The belly of a cargo aircraft opens in two halves. This part is the outer skin of the right half, seen from behind as x, z in mm: x to the left of the centre line, z from the ground.

- It continues the body's outline, a cubic curve with control points (0, 206), (-286.7, 221), (-315, 227.1) and (-315, 440), unchanged from station 1,790 to 2,420.
- Fixed skins meet it at both stations. The other half meets it at x 0.
- It hangs from a hinge with a 5 mm knuckle centred at z 440. The hinge's leaf, 16 high and 600 long, is bonded inside.
- Three ribs, 6 thick, are bonded inside at stations 1,829, 2,105 and 2,380.
- It swings 90° outwards.
- Air load: up to 480 Pa. Rain and sun.
- A drive with little force to spare moves it, so keep it under 0.5 kg.
- 24 a year.

Ribs and hinge carry the load, so the skin only has to hold its shape and spread air pressure between ribs about 275 mm apart. Aluminium 5052-H32, 0.5 mm thick, does that at about 0.4 kg: roughly 0.47 x 0.63 m of sheet.

The section is constant, but its curve tightens strongly at the lower corner and must line up with the fixed skins at both ends. Merely pressed over a form, the sheet would spring back almost flat: with a yield strength of 193 MPa and a modulus of 70,000 MPa, it stays elastic down to a radius of 70,000 x 0.5 / (2 x 193) = 91 mm, and the corner's tightest is about 89 mm. So the sheet is gripped beyond its trim lines and stretched 1 to 2% over the form, which sets the curve and repeats that corner better than rolling by eye. The skin is then trimmed and painted.

Gaps come from the movement. The ends stop 2 mm short of the stations, and the centre edge 1 mm short of the centre line, so two halves leave 2 mm. The top edge stops at z 436.5, 1 mm below the hinge's knuckle. There are no holes: ribs and hinge are bonded, which leaves the outside smooth and the thin sheet free of screw heads.

The part in CadQuery (millimetres):

```python
"""Door right."""

import math
import cadquery as cq

OVER = 40  # a forming tool runs this far past the trim line
SKIRT = 25  # and this far below the parting plane
HULL_WALL = 0.5  # the body's aluminium skin
LEAN = math.tan(math.radians(3))  # draft on each side of the centre seam
HALF_WIDTH, TOP, WAIST, BELLY = 315, 807, 440, 234
BAY_FRONT, BAY_REAR, BODY_END = 1790, 2420, 3260
BODY = ((660, HALF_WIDTH, TOP, WAIST, BELLY, 0.88, 0.88), (780, HALF_WIDTH, TOP, WAIST, BELLY, 0.88, 0.88),
        (BAY_FRONT, HALF_WIDTH, TOP, WAIST, 206, 0.88, 0.91), (BAY_REAR, HALF_WIDTH, 750, WAIST, 206, 0.88, 0.91),
        (2640, 305, 690, WAIST, 224, 0.88, 0.91), (2820, 284, 686, 450, 272, 0.86, 0.92), (BODY_END, 232, 686, 480, 274, 0.84, 0.92), (3300, 227, 686, 482, 274, 0.84, 0.92))
DOOR_GAP = 2
DOOR_SEAM = 3.5


def block(x0, x1, y0, y1, z0, z1):
    return cq.Workplane("XY").box(x1 - x0, y1 - y0, z1 - z0, centered=False).translate((x0, y0, z0))


def blend(knots, values, t):
    """A smooth curve through the values that never overshoots them."""
    rates = [(b - a) / (q - p) for a, b, p, q in zip(values, values[1:], knots, knots[1:])]
    slopes = [rates[0], *(2 * p * q / (p + q) if p * q > 0 else 0 for p, q in zip(rates, rates[1:])), rates[-1]]
    k = min(max(sum(knot <= t for knot in knots) - 1, 0), len(rates) - 1)
    h = knots[k + 1] - knots[k]
    s = (t - knots[k]) / h
    return (1 + 2 * s) * (1 - s) ** 2 * values[k] + s * (1 - s) ** 2 * h * slopes[k] + s * s * (3 - 2 * s) * values[k + 1] + s * s * (s - 1) * h * slopes[k + 1]


def hull_sizes(rows, y):
    """At station y: the widest line's height, then half width, top, -bottom and the two corners' reach."""
    knots = [math.sqrt(r[0]) for r in rows]
    half, top, mid, low, above, below = (blend(knots, [r[k] for r in rows], math.sqrt(max(y, 0))) for k in range(1, 7))
    return mid, half, top, -low, math.hypot(half, top - mid) * (3 * above + 4) / 8, math.hypot(half, mid - low) * (3 * below + 4) / 8


def hull_quarters(rows, y, wall):
    """Control points of the upper and the lower left quarter at station y, one wall inside the surface."""
    mid = hull_sizes(rows, y)[0]
    ball = [(hull_sizes(rows, y + wall * math.sin(a)), wall * math.cos(a)) for a in map(math.radians, range(-88, 89, 4))]
    half, top, low = (min(sizes[k] - inward for sizes, inward in ball) for k in (1, 2, 3))
    quarters = []
    for k, way, high in ((4, 1, top - mid), (5, -1, low + mid)):
        corner = math.hypot(half, high)
        reach = min(sizes[k] + way * (sizes[0] - mid) * high / corner - inward for sizes, inward in ball)
        full = (8 * reach / corner - 4) / 3
        points = ((0, high), (full * half, high - full * half * LEAN), (half, full * high), (half, 0))
        quarters.append([cq.Vector(x, y, mid + way * z) for x, z in points])
    return quarters


def hull_wire(rows, y, wall, skirt):
    """The left half of the outline at station y, carried on so far past the centre seam."""
    upper, lower = hull_quarters(rows, y, wall)
    curves = [upper, lower[::-1]]
    back = [lower[0], *(q[0] + (q[0] - q[1]) * (skirt / q[1].x) for q in (lower, upper)), upper[0]]
    return cq.Wire.assembleEdges([*(cq.Edge.makeBezier(c) for c in curves), *(cq.Edge.makeLine(a, b) for a, b in zip(back, back[1:]))])


def lofted(rows, y0, y1, wall, skirt, count=26):
    a, b = math.sqrt(y0), math.sqrt(y1)
    return cq.Solid.makeLoft([hull_wire(rows, (a + (b - a) * k / (count - 1)) ** 2, wall, skirt) for k in range(count)])


def hull(wall=0):
    """The left half of the bay, or with a wall the room inside it, running on past its trim lines."""
    more = OVER if wall else OVER / 2
    return cq.Workplane(obj=lofted(BODY, BAY_FRONT - more, BAY_REAR + more, wall, SKIRT if wall else 5))


def make_door_left():
    trim = block(DOOR_GAP / 2, 400, BAY_FRONT + DOOR_GAP, BAY_REAR - DOOR_GAP, 0, WAIST - DOOR_SEAM)
    return hull().cut(hull(HULL_WALL)).intersect(trim)


result = make_door_left().mirror("YZ")
```
